- Closes the lower end of a pan bearing housing and holds the still half of a slip ring on the axis.
- Datum: the housing's lower face, z = 0, on the pan axis.
- Housing: aluminium, 60 outside, 37 bore, with two M4 threads opposite each other on radius 24.5.
- Slip ring: 12.5 mm body that goes up through the cap. Its 26 mm flange, 2 thick, sits under the cap with two M2.5 × 5 screws on radius 10.
- The turning spindle ends 5 above the housing's lower face.
- Load: the slip ring's drag and the pull of its thin wires.
- Inside a closed collar.
- Ten a year.

The loads are tiny, so a flat disc is enough: 5052 sheet, laser-cut, 60 across to match the housing. It is 3 mm thick because the M2.5 × 5 screws pass 2 mm of flange and so have 3 mm left for thread.

The 12.8 bore lets the slip ring's body through with 0.15 a side, which centres it on the axis. The two M2.5 threads are drilled and tapped in a jig. They lie at right angles to the two 4.5 mm holes for the housing's screws, whose heads clear the slip ring's flange by 7.7 mm. The disc is anodised with its threads masked.

The model, in FreeCAD:

```python
"""Pan cap."""

import FreeCAD as App
import Part
from FreeCAD import Vector

CLEAR = {2: 2.4, 2.5: 2.9, 2.9: 3.4, 3: 3.4, 3.5: 4.1, 4: 4.5, 5: 5.5, 6: 6.6, 8: 9, 10: 11, 12: 13, 14: 15}


def circle_of(r, count, z=0, start=45):
    places = []
    for k in range(count):
        turn = App.Rotation(Vector(0, 0, 1), start + 360 * k / count)
        places.append(App.Placement(turn.multVec(Vector(r, 0, z)), turn))
    return places


def behind(places, depth):
    """The same spots on the far face of the work, looking the other way."""
    flip = App.Placement(Vector(0, 0, -depth), App.Rotation(Vector(1, 0, 0), 180))
    return [p * flip for p in places]


def drill(shape, places, d, depth, above=0.5):
    rod = Part.makeCylinder(d / 2, depth + above, Vector(0, 0, -depth))
    return shape.cut([rod.transformed(p.toMatrix()) for p in places])


def sleeve(bore, d, zs):
    base = Vector(0, 0, zs[0])
    height = zs[1] - zs[0]
    return Part.makeCylinder(d / 2, height, base).cut(Part.makeCylinder(bore / 2, height, base))


PAN_CAP_SCREWS = behind(circle_of(24.5, 2, 0, 0), 3)
SLIP_RING_SCREWS = behind(circle_of(10, 2, 0, 90), 5)

cap = sleeve(12.8, 60, (-3, 0))
cap = drill(cap, PAN_CAP_SCREWS, CLEAR[4], 4)
cap = drill(cap, SLIP_RING_SCREWS, 2.5, 6)

result = cap
Part.show(result)
```
